Left flank of a small quadcopter's body; 200,000 a year. Datum: x left of centre, y aft, z up, mm.

- Shell opening: sill at z -7 from y -11.9 aft, rising forward through (y -17.3, z -4.2) to (-20.9, 20). Upper seam: arc through (-40.4, 12), (-8, 15.1), (26, 12.6).
- Sill lip: x 10.7 to 11.55, 1 high.
- 1.4 mm screws rise at (x 9, y 26.8) and (9.7, -16.9); the second passes between faces at z 8.3 and 9.3.
- Arm shoulder: tenon y -12.6 to -3.6, z -2.9 to 6.6, lower and rear faces sloping; tab screw at (y -0.2, z 4), tab face x 15.3. Landing moment: about 1 N m.
- Battery bay ear: underside z 2.3, top z 6.3, y 19.1 to 24.2, out to x 15.7, front corner cut off from (x 12.4, y 19.1) to (15.7, 22); screw (x 14.3, y 22.7).
- Battery: 22.4 wide, underside z -2.9, slides along y.
- Motor leads climb at x 11.8; an aerial leaves near y 13, z 4.6.

The plate closes the body, carries one arm and guides the battery, so I make it one ABS moulding with 1 mm walls. Slides form what the main opening can't.

The shoulder's tenon goes right through the wall, in an opening 0.05 mm larger all round for cement. The landing moment over its 9 mm becomes a couple of about 110 N on the opening's edges, or some 12 MPa if it spreads evenly. A 3 mm boss behind it takes the tab's screw.

Inside, a rail reaches in to x = 9.3, so the battery rests on it by 1.9 mm. A fork straddles the sill's lip with 0.1 mm of play a side and keeps the long lower edge from bowing. A foot at the tail and an ear at the front take the shell screws.

A lug bulges out to x = 16.8 round the bay's ear, with a clear hole in its floor. The larger of two windows lets the aerial out.

The model, in CadQuery:

```python
"""Side plate left."""

import math
import cadquery as cq

SLEEVE_BOSS_D = 3
PILOT_D = 1.1
CLEAR_D = 1.6
RECESS_D = 3
BOSS_D = 3.2
DRAFT = 1
LEAD_IN = 0.3
PLAY = 0.1
WALL = 1
NOSE_TOP = (5, -40.4, 12)
CHEEK_TOP = (13.85, -20.7, 14.4)
JAW = (12.7, -12, -7.5)
FLANK_END = (12.7, 30.4, -7.5)
SEAM = [(-40.4, 12), (-8, 15.1), (26, 12.6)]  # arc between the top shell and what lies under it
BAND = [(13.85, -20.7), (13.3, 2), (11.4, 26)]  # the seam's arc in plan, behind the cheek
LEDGE = [(13.7, -14, 11.5), (13.7, 26, 10.3), (11.4, 26, 12.4)]
TAIL_Y = 26
OPENING = [(-20.9, 20), (-17.3, -4.2), (-11.9, -7), (40, -7), (40, 20)]  # where the side plates sit
SILL_Z = OPENING[2][1]
PLATE_TAIL = [(30.8, -7), (30.5, -2.3), (27.3, -2.3), (27.1, 1.3), (29.2, 1.3), (28.9, 7.2), (26, 10.6), (26, 20)]
WINDOWS = [[(1.6, 6.8), (3.8, 6.7), (3.8, -1.2), (1.6, -1.2)], [(4.8, 6.7), (16.4, 6.3), (17.4, 3.4), (15.5, -1.2), (4.8, -1.2)]]
PANEL_LINE, GROOVE_DEEP, GROOVE_WIDE = [(2, 10.6), (2.7, 6.5)], 0.2, 0.4
OCTAGON_X = 15.3
TENON_Y, TENON_Z, TENON_ROOT, TENON_END = (-12.6, -3.6), (-2.9, 6.6), 13.7, (11.6, 12.45)  # seats the shoulder in the plate; its end slopes from foot to top
TAB_SCREW = (-0.2, 4)
KNUCKLE_AT, KNUCKLE_D, KNUCKLES = (14.3, -16.9), 2.4, [(0.3, 2.6), (3, 6)]  # ahead of the shoulder: from, to
SILL_LIP, KEEPER_Y = (10.7, 11.55), (0.5, 6.5)  # a fork on the side plate straddles the lower shell's lip
LUG_X, LUG_FLOOR, LUG_FACE, LUG_ROOT = 16.8, 1.3, (21.2, 25.1, 7), (18.2, 26.2, 9.1)  # face and root: from, to, top
LUG_SCREW = (14.3, 22.7)
CHIN_SCREW = (9.7, -16.9)
BELLY_SCREW = (9, 26.8)
TOWER_TOP = 8.3
CASE_BOTTOM = -2.9
CASE_FRONT = -10.6
DECK_Z = 9.3
RAIL_X, RAIL_TOP = 9.3, CASE_BOTTOM - 0.05


def at(x, y, z, normal=(0, 0, 1)):
    return cq.Plane((x, y, z), normal=normal)


def prism(x, points, length, taper=0):
    """A polygon in y and z, extruded sideways from x."""
    return cq.Workplane("YZ", origin=(x, 0, 0)).polyline(points).close().extrude(length, taper=taper)


def oblong(x, y0, y1, z0, z1):
    """Wire of an upright rectangle at x."""
    return cq.Wire.makePolygon([cq.Vector(x, y, z) for y, z in [(y0, z0), (y1, z0), (y1, z1), (y0, z1)]], close=True)


def loft(*sections):
    return cq.Workplane(obj=cq.Solid.makeLoft(list(sections)))


def peg(x0, x1, y0, y1, z0, z1, taper=0.6):
    """A rectangular peg that narrows from x0 to x1."""
    slim = abs(x1 - x0) * math.tan(math.radians(taper))
    return loft(oblong(x0, y0, y1, z0, z1), oblong(x1, y0 + slim, y1 - slim, z0 + slim, z1 - slim))


def on_arc(three, t):
    """Height at t of the circular arc through three points (t, height)."""
    arc = cq.Edge.makeThreePointArc(*(cq.Vector(a, b, 0) for a, b in three))
    centre = arc.arcCenter()
    return centre.y + math.sqrt(arc.radius() ** 2 - (t - centre.x) ** 2)


def facet(corners, inside, inset=0):
    """The plane through three corners, facing away from the point inside."""
    a, b, c = (cq.Vector(*corner) for corner in corners)
    normal = (b - a).cross(c - a).normalized()
    normal = normal * (1 if normal.dot(a - cq.Vector(*inside)) > 0 else -1)
    return cq.Plane(a - normal * inset, normal=normal)


def beyond(plane):
    """A block that fills the space in front of a plane."""
    return cq.Workplane(plane).rect(200, 200).extrude(100)


def under_seam():
    """All that lies below the top shell's seam."""
    front, rear = (-50, on_arc(SEAM, -50)), (45, on_arc(SEAM, 45))
    return (
        cq.Workplane("YZ")
        .moveTo(*front)
        .threePointArc(SEAM[1], rear)
        .lineTo(rear[0], -40)
        .lineTo(front[0], -40)
        .close()
        .extrude(40, both=True)
    )


def half_width(y):
    """Half the width of the top shell."""
    if y >= CHEEK_TOP[1]:
        return on_arc([(b, a) for a, b in BAND], y)
    return NOSE_TOP[0] + (CHEEK_TOP[0] - NOSE_TOP[0]) * (y - NOSE_TOP[1]) / (CHEEK_TOP[1] - NOSE_TOP[1])


def plan(inset, tail):
    """The left half of the top shell's outline in plan, drawn in by inset, as an upright prism that ends at tail."""
    slant = math.atan2(CHEEK_TOP[0] - NOSE_TOP[0], CHEEK_TOP[1] - NOSE_TOP[1])
    nose = (half_width(NOSE_TOP[1] + inset) - inset / math.cos(slant), NOSE_TOP[1] + inset)
    cheek = (CHEEK_TOP[0] - inset, CHEEK_TOP[1] + inset * math.tan(slant / 2))
    middle, end = ((half_width(y) - inset, y) for y in (BAND[1][1], tail))
    return (
        cq.Workplane("XY")
        .moveTo(0, nose[1])
        .lineTo(*nose)
        .lineTo(*cheek)
        .threePointArc(middle, end)
        .lineTo(0, end[1])
        .close()
        .extrude(25)
    )


PLATE_SCREW_HOLES = [  # in foot, lug and ear: start, direction, diameter, length
    ((*BELLY_SCREW, RAIL_TOP), (0, 0, -1), PILOT_D, RAIL_TOP - SILL_Z), ((*LUG_SCREW, LUG_FLOOR + WALL), (0, 0, -1), CLEAR_D, WALL), ((*CHIN_SCREW, TOWER_TOP), (0, 0, 1), CLEAR_D, WALL)]


def flank(inset=0):
    return facet((JAW, FLANK_END, CHEEK_TOP), (0, 0, 0), inset)


def plate_body(inset=0):
    """The left flank with its ledge and lug, as a solid."""

    def lug_at(x):
        y0, y1, top = (f + (r - f) * (LUG_X - x) / (LUG_X - 13.2) for f, r in zip(LUG_FACE, LUG_ROOT))
        return oblong(x, y0 + 1.35 * inset, y1 - inset, LUG_FLOOR + inset, top - 1.15 * inset)

    root_x = JAW[0] - 1
    return (
        cq.Workplane("XY", origin=(0, -30, SILL_Z - 2))
        .box(20, 70, 30, centered=False)
        .cut(beyond(facet(LEDGE, (0, 0, 0), inset)))
        .union(plan(inset, TAIL_Y + 1))
        .cut(beyond(flank(inset)))
        .union(loft(lug_at(root_x), lug_at(LUG_X - inset)))
    )


def keeper_slot(deep=0):
    """The slot of the side plate's fork, with its lead-in."""
    inner, outer, mouth, end = SILL_LIP[0] - PLAY, SILL_LIP[1] + PLAY, SILL_Z + 0.2, SILL_Z + 1.3
    section = [(inner - LEAD_IN, mouth - 1 - deep), (inner - LEAD_IN, mouth), (inner, mouth + LEAD_IN), (inner, end), (outer, end), (outer, mouth - 1 - deep)]
    return cq.Workplane("XZ", origin=(0, KEEPER_Y[0], 0)).polyline(section).close().extrude(KEEPER_Y[0] - KEEPER_Y[1])


def tenon(grow=0):
    """The shoulder's tenon. Its lower and rear faces slope as the arm does, so that it leaves the shoulder's mould."""
    sections = []
    for x in (TENON_ROOT, TENON_END[0] - grow):
        deep = TENON_ROOT - x
        y0, y1, z0, z1 = TENON_Y[0] - grow, TENON_Y[1] + grow - 0.55 * deep, TENON_Z[0] - grow + 0.82 * deep, TENON_Z[1] + grow
        sections.append(oblong(x, y0, y1, z0, z1))
    return loft(*sections)


def knuckle(z0, z1):
    """One of the two round lugs ahead of the shoulder."""
    (x, y), r = KNUCKLE_AT, KNUCKLE_D / 2
    return (
        cq.Workplane("XY", origin=(x, y, z0))
        .moveTo(-KNUCKLE_D, -r)
        .lineTo(0, -r)
        .threePointArc((r, 0), (0, r))
        .lineTo(-KNUCKLE_D, r)
        .close()
        .extrude(z1 - z0)
    )


def make_side_plate_left():
    edge = [(y + PLAY / 2, z) for y, z in OPENING[:3]] + PLATE_TAIL

    # battery rail, foot and ear
    rail = [(CASE_FRONT, RAIL_TOP - WALL - 0.05), (BELLY_SCREW[1], RAIL_TOP - WALL - 0.05), (BELLY_SCREW[1], RAIL_TOP - 0.02), (CASE_FRONT, RAIL_TOP - 0.02)]
    root_x = JAW[0] - WALL / 2
    foot = peg(root_x, BELLY_SCREW[0] - BOSS_D / 2, BELLY_SCREW[1] - BOSS_D / 2, BELLY_SCREW[1] + BOSS_D / 2, SILL_Z, RAIL_TOP)
    under_rail = RAIL_TOP - WALL
    fork = peg(root_x, SILL_LIP[0] - PLAY - WALL, *KEEPER_Y, SILL_Z + 0.2, under_rail + 0.3)
    ear = (
        cq.Workplane("XY", origin=(CHIN_SCREW[0] - 2, CHIN_SCREW[1] - 2, TOWER_TOP))
        .box(JAW[0] + WALL / 2 - CHIN_SCREW[0] + 2, 4, DECK_Z - TOWER_TOP, centered=False)
    )
    fittings = (
        prism(RAIL_X, rail, OCTAGON_X - RAIL_X, taper=-0.6)
        .intersect(plate_body(WALL / 2))
        .union(foot)
        .union(fork)
        .cut(keeper_slot())
        .union(ear)
    )

    (y0, z0), (y1, z1) = PANEL_LINE
    line = prism(RAIL_X, [(y0, z0), (y0 + GROOVE_WIDE, z0), (y1 + GROOVE_WIDE, z1), (y1, z1)], OCTAGON_X - RAIL_X).cut(plate_body(GROOVE_DEEP))

    tab_screw = cq.Workplane(at(OCTAGON_X, *TAB_SCREW, (-1, 0, 0)))
    plate = plate_body()
    for ends in KNUCKLES:
        plate = plate.union(knuckle(*ends))
    plate = (
        plate.union(tab_screw.circle(SLEEVE_BOSS_D / 2).extrude(OCTAGON_X - JAW[0], taper=-DRAFT))
        .cut(plate_body(WALL))
        .union(fittings)
        .intersect(prism(2, edge, 30))
        .intersect(under_seam())
        .cut(line)
        .cut(tenon(PLAY / 2))
    )
    for window in WINDOWS:
        plate = plate.cut(prism(RAIL_X, window, OCTAGON_X - RAIL_X).edges("|X").fillet(0.4))
    pilot = cq.Workplane(at(OCTAGON_X, *TAB_SCREW, (-1, 0, 0))).circle(PILOT_D / 2).extrude(OCTAGON_X - RAIL_X)
    recess = cq.Workplane(at(*LUG_SCREW, LUG_FLOOR, (0, 0, -1))).circle((RECESS_D - PLAY) / 2).extrude(LUG_FLOOR - SILL_Z, taper=4)  # room for the screw's head
    plate = plate.cut(pilot).cut(recess)
    for start, direction, d, length in PLATE_SCREW_HOLES:
        plate = plate.cut(cq.Workplane(at(*start, direction)).circle(d / 2).extrude(length))
    return plate


result = make_side_plate_left()
```
